Electronic loads on a transformer's output suffer from supply noise that couples through the capacitance between its windings. An earthed screen between the two windings must intercept it.

- Datum: the leg's axis, at the coil's mid-height.
- Both windings are 300 mm high. The screen lies on insulation that measures 186 x 118 mm outside, with corners of 25 mm radius, centred 3 mm right of the datum.
- More insulation and the outer winding follow, so radial room is scarce.
- The core's flux induces 3.75 V in any closed turn.
- Earth: the top of a steel clamp's flange, 180 mm below the datum. The clamp is painted. It has a hole for an M6 bolt 101 mm to the left and 18 mm to the rear.
- The coil is varnished, baked and buried in resin.
- Three per transformer, so 900 a year.

To leave no direct path between the windings, the screen covers their full height: one turn of copper foil, 300 x 0.2 mm. With its film it takes up 0.5 mm.

The ends overlap, but must not touch. A closed turn would put 3.75 V across only 0.0172 x 0.57 / 60 = 0.16 mΩ, and would burn out. The film on the foil parts the lap.

The earth connection is made from the foil itself, so there is no joint to solder inside the coil. A flap at the outer end is slit and folded into five plies, giving a tail 20 mm wide and 1 mm thick. It starts 60 mm above the foil's lower edge, runs down the left side and bends outward onto the clamp's flange. A 6.6 mm hole there takes the bolt. Film or paint in this joint would leave the screen unearthed, so the flap must carry no film, and the flange must be scraped bare under the tail. Copper suits this joint, since plies of aluminium would have oxide between them.

The turn is wound in place on the coil, and the tail is folded and punched at the winder's table.

The model, in CadQuery:

```python
"""Electrostatic shield. One turn of copper foil between the windings; film parts its lap, so that it is no shorted turn.
Foil, film and lap are drawn as one closed ring, 0.5 thick.
A flap of its outer end is folded into a tail of five plies, which is earthed on the lower clamp."""

import cadquery as cq

M5 = 5
M6 = 6
M8 = 8
M10 = 10
M12 = 12
SHEET = 2
RUNNER_H = 50
FLOOR_Z = RUNNER_H + SHEET
LEG_W = 70
STACK = 132
WINDOW_H = 350
FOOT_T = 10
FOOT_PAD_T = 5
CORE_H = WINDOW_H + 2 * LEG_W
CORE_Z = FLOOR_Z + FOOT_T + FOOT_PAD_T + CORE_H / 2
LINER_T = 1
CLAMP_H = 70
CLAMP_X = STACK / 2 + LINER_T
CLAMP_RISE = CORE_Z - FLOOR_Z - FOOT_T - CLAMP_H / 2
WINDING_H, PACKING_H = 300, 10
COIL_H = WINDING_H + 2 * PACKING_H
BAR_T = 3
TAIL_W = 20
TAIL_T = 1
SHIELD = (24, 24.5, 2 * BAR_T, 0)
SHIELD_GAUGE = 34
TAIL_LAP = 60
TAIL_OFFSET = 18
SHIELD_BOLT_X = -CLAMP_X - SHIELD_GAUGE
BLOCK_H = CLAMP_RISE - CLAMP_H / 2 - COIL_H / 2
CLEAR = {M5: 5.5, M6: 6.6, M8: 9, M10: 11, M12: 13.5}


def coil_layer(layer, height):
    """One layer of a rectangular coil round a leg that stands along z."""
    inner, outer, right, left = layer

    def block(build):
        return (
            cq.Workplane("XY", origin=((right - left) / 2, 0, 0))
            .box(STACK + 2 * build + right + left, LEG_W + 2 * build, height)
            .edges("|Z")
            .fillet(build + 1)
        )

    return block(outer).cut(block(inner))


TAIL_X, TAIL_FOOT_Z = -STACK / 2 - SHIELD[1], -COIL_H / 2 - BLOCK_H
TAIL_SEAT = (SHIELD_BOLT_X, TAIL_OFFSET, TAIL_FOOT_Z + TAIL_T)

tail_end = SHIELD_BOLT_X - TAIL_W / 2
tail_top = TAIL_LAP - WINDING_H / 2
# The bend has an inside radius of TAIL_T
bend_x, bend_z = TAIL_X - 2 * TAIL_T, TAIL_FOOT_Z + 2 * TAIL_T
tail = (
    cq.Workplane("XZ", origin=(0, TAIL_OFFSET, 0))
    .moveTo(tail_end, TAIL_FOOT_Z)
    .lineTo(bend_x, TAIL_FOOT_Z)
    .tangentArcPoint((TAIL_X, bend_z), relative=False)
    .lineTo(TAIL_X, tail_top)
    .lineTo(TAIL_X - TAIL_T, tail_top)
    .lineTo(TAIL_X - TAIL_T, bend_z)
    .tangentArcPoint((bend_x, TAIL_FOOT_Z + TAIL_T), relative=False)
    .lineTo(tail_end, TAIL_FOOT_Z + TAIL_T)
    .close()
    .extrude(TAIL_W / 2, both=True)
)
bolt_hole = cq.Workplane("XY", origin=TAIL_SEAT).circle(CLEAR[M6] / 2).extrude(2 * TAIL_T, both=True)

result = coil_layer(SHIELD, WINDING_H).union(tail).cut(bolt_hole)
```
